The rear bearing of a servo motor needs a carrier that also closes the stator. Sizes run back from the stator joint and out from the axis (x to the right as seen from the stator, y up). The stator offers a 140 mm seat, 2 mm deep, and a 6 mm pin at (71, -33.5) standing out 7.5 mm; coil heads reach back 18 mm within radius 64.7. A 25 x 52 x 15 bearing starts at 8 mm, with 51 x 42 wave washers needing 2.5 mm behind it. At 31 mm an encoder housing joins, with a 137.1 mm bore 3.3 mm deep and M5 screws at (71, -33.5) reaching in 11 mm. M6 tie screws enter from behind at (70, 33); both patterns repeat every 90°. An encoder plate needs two M3 threads at (±40, 0), at 37 mm. On top, 76.7 mm up, a 28 mm connector foot centres on x = 16 at 15.5 mm, with four M3 on a 22.6 mm square. Inside, an M4 earth screw goes in from the front at (0, 44), and the temperature sensor's leads pass to the encoder through a grommet in an 8 mm hole at (-14, 48). Load 960 N radially; IP64, with sealant at the stator joint, a gasket in the housing and an O-ring in the foot; 10,000 a year.

I die-cast this in A380, because nearly everything that it carries can be cast as a boss or pocket. The bearing seat and the stator pilot are turned in one chucking; that keeps the rotor central in the stator.

The pilot is 139.98 mm, for 0.02 mm of play, and 1.8 mm high. A hub that tapers from 62 mm to 61 mm at its mouth leaves 4.5 to 5 mm round the bearing. Its bore runs on to 25.5 mm for the wave washers and ends in a shoulder with a 42 mm opening for the shaft. A 4 mm web at the back leaves 9 mm behind the coil heads for the leads, and 5.5 mm where they cross its eight ribs.

Tie-screw heads sink into pockets 9 mm deep, so the encoder housing closes over them. The connector's seat is milled, with a 14 mm cable hole; a rib 6 mm wide is left under the wall to give two of its threads depth, and the other two go into the corner, which the hollow leaves 10 mm thick.

The model, in CadQuery:

```python
"""Rear shield.

z = 0 is the stator joint and z runs forward, so depths behind the joint are negative.
REAR_AT, REAR_BEARING_AT, REAR_BEARING_END and POWER_X count from the motor's flange face, 75 mm in front of the joint.
"""

from math import cos, degrees, radians, sin, tan
import cadquery as cq

HALF = 77.5
LOBE_HALF = 38.3
VALLEY = 51.5
LOBE_R, VALLEY_R = 4, 8
DRAFT, CORE_DRAFT = 1, 2
STOCK = 0.6
FRONT_L = 35
STACK_L = 40
REAR_L = 31
STACK_AT = -FRONT_L
REAR_AT = STACK_AT - STACK_L
TIE_AT, TIE_HOLE, TIE_POCKET_R, TIE_POCKET = (70, 33), 6.6, 6, 9
CASE_AT = (71, -33.5)
CASE_HOLE = 5.5
CASE_THREAD = 13
DOWEL_D = 6
DOWEL_CORE = 4.2
WALL, RIB_T, RIB_H = 4, 3, 3.5
ROOM_D = 135
WINDOW_NARROW = 23.5
WINDOW_WIDE = 27.5
WINDOW_TOP = 72.5
SEAT_D, SEAT_H, SEAT_PLAY = 140, 1.8, 0.02  # H6/h6; this play and that of the front shield's pilot together tilt the motor's flange face by 0.045
REAR_BAY = (57, 36.5, 5.5)
THREAD_RIB, UNDER_RIB, LEAD_IN, PAD = 6, 66.5, 0.5, 76.7
PILOT_D = 137
PILOT_BORE = 133
PILOT_H = 3
REAR_BEARING, REAR_BEARING_AT, REAR_HUB_D, REAR_SHOULDER_D = (25, 52, 15), -83, 62, 42
REAR_BEARING_END = REAR_BEARING_AT - REAR_BEARING[2]
REAR_HUB_FACE = REAR_BEARING_AT + 1 - REAR_AT
SEAT_FIT = 0.01  # H6
WAVE_H = 2.5
REAR_SEAT_END = REAR_BEARING_END - WAVE_H - REAR_AT
TORQUE_BOSS_R, TORQUE_BOSS_D, TORQUE_BOSS_H = 40, 9, 6
SMALL_THREAD = 6.5
EARTH_AT = (0, 44)
EARTH_BOSS_H = 3
GROMMET_AT, GROMMET_HOLE = (-14, 48), 8
FOOT = 28
FOOT_SCREWS = 22.6
POWER_X, POWER_Y = -90.5, 16
CABLE_HOLE = 14


def turned(point, angle):
    """A point turned about the origin."""
    a = radians(angle)
    return (point[0] * cos(a) - point[1] * sin(a), point[0] * sin(a) + point[1] * cos(a))


def pinwheel(point):
    return [turned(point, 90 * k) for k in range(4)]


def flanks(point):
    """A point on each of the lobes' eight flanks."""
    return pinwheel(point) + pinwheel((point[0], -point[1]))


def foot_screws(x=0, y=0):
    return [(x + dx, y + dy) for dx, dy in pinwheel((FOOT_SCREWS / 2, FOOT_SCREWS / 2))]


def lean(depth, angle=DRAFT):
    return depth * tan(radians(angle))


def at(points, tool):
    """A copy of a solid at each of the points."""
    return cq.Workplane().newObject([tool.val().translate(cq.Vector(p)) for p in points])


def spun(profile):
    """The solid of revolution of (radius, z) points about z."""
    return cq.Workplane("XZ").polyline(profile).close().revolve(360, (0, 0, 0), (0, 1, 0))


def pin(d, z0, z1, angle=CORE_DRAFT):
    """A drafted round, d across at z0 and widening toward z1."""
    return spun([(0, z0), (d / 2, z0), (d / 2 + lean(abs(z1 - z0), angle), z1), (0, z1)])


def polygon(points):
    """A flat face with these corners."""
    return cq.Face.makeFromWires(cq.Wire.makePolygon([cq.Vector(p) for p in points], close=True))


def outward(section, edge):
    """A function that gives the direction out of a section at a point of one of its edges."""
    mid = edge.positionAt(0.5)
    if edge.geomType() == "CIRCLE":
        center = edge.arcCenter()

        def normal(p):
            return (p - center).normalized()
    else:
        across = (edge.endPoint() - edge.startPoint()).cross(cq.Vector(0, 0, 1)).normalized()

        def normal(p):
            return across

    probe = mid + normal(mid) * 0.01
    way = -1 if cq.Vertex.makeVertex(*probe.toTuple()).distance(section) < 0.001 else 1
    return lambda p: normal(p) * way


def drafted(section, z0, z1, angle, edge=0):
    """A section drawn out from z0 to z1, narrowing by the draft angle (widening, if that is negative), its far edge rounded."""
    inset, base, top = lean(abs(z1 - z0), angle), cq.Vector(0, 0, z0), cq.Vector(0, 0, z1)
    sides = [(e, e.startPoint(), e.endPoint(), outward(section, e)) for e in section.Edges()]

    def drawn(p):
        """Where a corner of the section arrives at z1."""
        out = cq.Vector(0, 0, 0)
        for _, start, end, normal in sides:
            if min((p - start).Length, (p - end).Length) < 1e-4:
                out = out + normal(p)
        return p - out * (2 * inset / out.dot(out)) + top

    walls = []
    for e, start, end, _ in sides:
        if e.geomType() == "CIRCLE":
            # a piece of a cone
            center = e.arcCenter()
            axis = (start - center).cross(e.positionAt(0.5) - center)
            wedge = cq.Solid.revolve(
                polygon([start + base, drawn(start), center + top, center + base]),
                degrees(e.Length() / e.radius()),
                center,
                center + axis.normalized(),
            )
            walls.extend(f for f in wedge.Faces() if f.geomType() == "CONE")
        else:
            walls.append(polygon([start + base, end + base, drawn(end), drawn(start)]))
    rim = [e for wall in walls for e in wall.Edges() if abs(e.Center().z - z1) < 1e-5]
    far = cq.Face.makeFromWires(cq.Wire.assembleEdges(rim))
    shell = cq.Shell.makeShell([section.moved(cq.Location(base)), *walls, far])
    prism = cq.Workplane(obj=cq.Solid.makeSolid(shell))
    if edge:
        prism = prism.faces(">Z" if z1 > z0 else "<Z").edges().fillet(edge)
    return prism


def tap_drill_depth(thread, pitch):
    return thread + 3 * pitch


def tapped(d, pitch, thread):
    """A blind tapped hole from z = 0 down, with its drill's point."""
    core, depth = (d - pitch) / 2, tap_drill_depth(thread, pitch)
    return spun([(0, 1), (d / 2, 1), (d / 2, -thread), (core, -thread), (core, -depth), (0, -depth - core * tan(radians(20)))])


def lobes():
    """The body's section."""

    def by_reach(face):
        return sorted(face.Vertices(), key=lambda v: v.Center().Length)

    corners = [(HALF, -LOBE_HALF), (HALF, LOBE_HALF), (VALLEY, VALLEY)]
    section = polygon([turned(p, 90 * k) for k in range(4) for p in corners])
    section = section.fillet2D(LOBE_R, by_reach(section)[4:])
    return section.fillet2D(VALLEY_R, by_reach(section)[:4])


def slice_blank(length):
    """A cast slice of the body with stock on its front face, drafted toward the rear."""
    return drafted(lobes(), STOCK, -length, DRAFT)


def lobed_room(windows, bay):
    """The hollow of a slice: round about the coil ends, with a bay in each flank and windows (lobe, from, to, reach) into the lobes."""
    room = cq.Workplane().circle(ROOM_D / 2).extrude(1)
    for lobe, start, end, reach in windows:
        window = cq.Workplane().box(reach, end - start, 1, centered=False).edges("|Z").fillet(3)
        room = room.union(window.translate((0, start, 0)).rotate((0, 0, 0), (0, 0, 1), 90 * lobe))
    room = room.union(cq.Workplane().pushPoints(flanks(bay[:2])).circle(bay[2]).extrude(1))
    section = cq.Face.makeFromWires(room.faces("<Z").wires().val())
    return section.fillet2D(1.5, [v for v in section.Vertices() if abs(v.Center().Length - ROOM_D / 2) < 0.01])


def windows(start, end, foot):
    """A window in each lobe. Under a foot that stands so far off the middle, ribs are left for its threads."""
    low, high, half = -foot - FOOT_SCREWS / 2, -foot + FOOT_SCREWS / 2, THREAD_RIB / 2
    top = [(low + half, high - half), (high + half, end) if foot > 0 else (start, low - half)]
    return [*[(lobe, start, end, WINDOW_TOP) for lobe in (0, 2, 3)], *[(1, *span, WINDOW_TOP) for span in top]]


def ribs(z0, z1, inner):
    """Eight ribs from hub to wall."""
    rib = (
        cq.Workplane(origin=((inner + ROOM_D / 2) / 2, 0, z0))
        .rect(ROOM_D / 2 - inner + 3, RIB_T + 0.6)
        .extrude(z1 - z0, taper=3)
    )
    angles = [90 * k + side * 25.5 for k in range(4) for side in (-1, 1)]
    return cq.Workplane().newObject([rib.rotate((0, 0, 0), (0, 0, 1), a).val() for a in angles])


def corner_pockets(corner, r, floor, end):
    """Open pockets for screw heads in one corner of each lobe."""
    side, reach = 1 if corner[1] > 0 else -1, 14
    outline = polygon(pinwheel((reach, reach)))
    outline = outline.fillet2D(r, outline.Vertices())
    return at(pinwheel((corner[0] + reach - r, corner[1] + side * (reach - r))), drafted(outline, floor, end, -3))


def pilot_cut(face, way, d, height):
    """What the lathe takes off a joint face that looks along way, and off the pilot that stands on it."""
    r, inner = d / 2, PILOT_BORE / 2 - 1
    steps = [(100, 0), (r, 0), (r, height - LEAD_IN), (r - LEAD_IN, height), (inner, height), (inner, height + 2), (100, height + 2)]
    return spun([(x, face + way * h) for x, h in steps])


def seat_cut(face, way):
    return pilot_cut(face, way, SEAT_D - SEAT_PLAY, SEAT_H)


def drilled(d, depth):
    """A blind hole from z = 0 down, with its drill's point."""
    return spun([(0, 1), (d / 2, 1), (d / 2, -depth), (0, -depth - d / 2 * tan(radians(20)))])


def seat_blank(face, way):
    r = SEAT_D / 2 + STOCK
    return spun([(0, face), (r + 0.2, face), (r, face + way * (SEAT_H + STOCK)), (0, face + way * (SEAT_H + STOCK))])


def top_plane(y, z):
    """The milled seat of a foot on a slice, z upward out of it."""
    return cq.Plane(origin=(y, PAD, z), xDir=(1, 0, 0), normal=(0, 1, 0))


def rear_shield_casting():
    web, bore, rim = -REAR_L + WALL, REAR_BEARING[1] / 2, SEAT_H + STOCK
    under_rib = (1, -WINDOW_WIDE - 2, -WINDOW_NARROW + 5, UNDER_RIB)
    room = lobed_room([*windows(-WINDOW_WIDE, WINDOW_NARROW, POWER_Y), under_rib], REAR_BAY)
    hub = REAR_HUB_D / 2
    casting = (
        slice_blank(REAR_L + STOCK)
        .union(pin(PILOT_D + 2 * STOCK, -REAR_L - PILOT_H - STOCK, -REAR_L, 3))
        .cut(pin(PILOT_BORE - 1, -REAR_L, -REAR_L - PILOT_H - 1, 5))
        .union(seat_blank(0, 1))
        .cut(drafted(room, rim, web, CORE_DRAFT, 0.8))
        .union(spun([(0, web), (hub + 1.7, web), (hub + 0.2, web + 1.5), (hub - 0.5, REAR_HUB_FACE + STOCK), (0, REAR_HUB_FACE + STOCK)]))
        .union(ribs(web - 1, web + RIB_H, hub))
        .union(at([EARTH_AT], pin(8.5, -REAR_L - EARTH_BOSS_H, -REAR_L, 3)))
        .union(at([(TORQUE_BOSS_R, 0), (-TORQUE_BOSS_R, 0)], pin(TORQUE_BOSS_D, -REAR_L - TORQUE_BOSS_H - STOCK, -REAR_L, 3)))
        .cut(spun([(0, 0), (bore - 0.1, 0), (bore - 1, REAR_SEAT_END + STOCK), (REAR_SHOULDER_D / 2 + 0.3, REAR_SEAT_END + STOCK), (REAR_SHOULDER_D / 2, -REAR_L), (0, -REAR_L)]))
        .cut(corner_pockets(TIE_AT, TIE_POCKET_R, -REAR_L + TIE_POCKET, -REAR_L - STOCK))
        .cut(at(pinwheel(TIE_AT), pin(TIE_HOLE, -REAR_L + TIE_POCKET, STOCK)))
    )
    for corner, d in zip(pinwheel(CASE_AT), (DOWEL_CORE, *[CASE_HOLE] * 3)):
        casting = casting.cut(at([corner], pin(d, -REAR_L + CASE_THREAD, STOCK)))
        casting = casting.cut(at([corner], pin(3.1, -REAR_L + CASE_THREAD, -REAR_L - STOCK)))
    return casting.cut(at([GROMMET_AT], pin(GROMMET_HOLE, -REAR_L, web + 0.5, 3)))


bore, seat = (REAR_BEARING[1] + SEAT_FIT) / 2, top_plane(POWER_Y, POWER_X - REAR_AT)
rear = cq.Workplane(origin=(0, 0, -REAR_L))
torque_bosses = [(side * TORQUE_BOSS_R, 0, -REAR_L - TORQUE_BOSS_H) for side in (-1, 1)]
small_tapped = tapped(3, 0.5, SMALL_THREAD)

shield = (
    rear_shield_casting()
    .cut(seat_cut(0, 1))
    .cut(pilot_cut(-REAR_L, -1, PILOT_D, PILOT_H))
    .cut(at([CASE_AT], drilled(DOWEL_D, REAR_L - CASE_THREAD)))
    .cut(spun([(0, 0), (REAR_HUB_D / 2, 0), (REAR_HUB_D / 2, REAR_HUB_FACE), (bore + LEAD_IN, REAR_HUB_FACE), (bore, REAR_HUB_FACE - LEAD_IN), (bore, REAR_SEAT_END), (0, REAR_SEAT_END)]))
    .cut(rear.pushPoints(pinwheel(CASE_AT)).circle(5 / 2).extrude(CASE_THREAD, both=True))
    .cut(at(torque_bosses, cq.Workplane().circle(TORQUE_BOSS_D / 2 + 1).extrude(-1)))
    .cut(at(torque_bosses, small_tapped.rotate((0, 0, 0), (1, 0, 0), 180)))
    .cut(rear.pushPoints([EARTH_AT]).circle(4 / 2).extrude(WALL, both=True))
)

# seat of the power connector
shield = (
    shield
    .cut(cq.Workplane(seat).box(FOOT + 2, 2 * REAR_L, 2, centered=(True, True, False)))
    .cut(cq.Workplane(seat).circle(CABLE_HOLE / 2).extrude(32 / 2, both=True))
    .cut(at([(x, PAD, z) for x, z in foot_screws(POWER_Y, POWER_X - REAR_AT)], small_tapped.rotate((0, 0, 0), (1, 0, 0), -90)))
)

result = shield
```
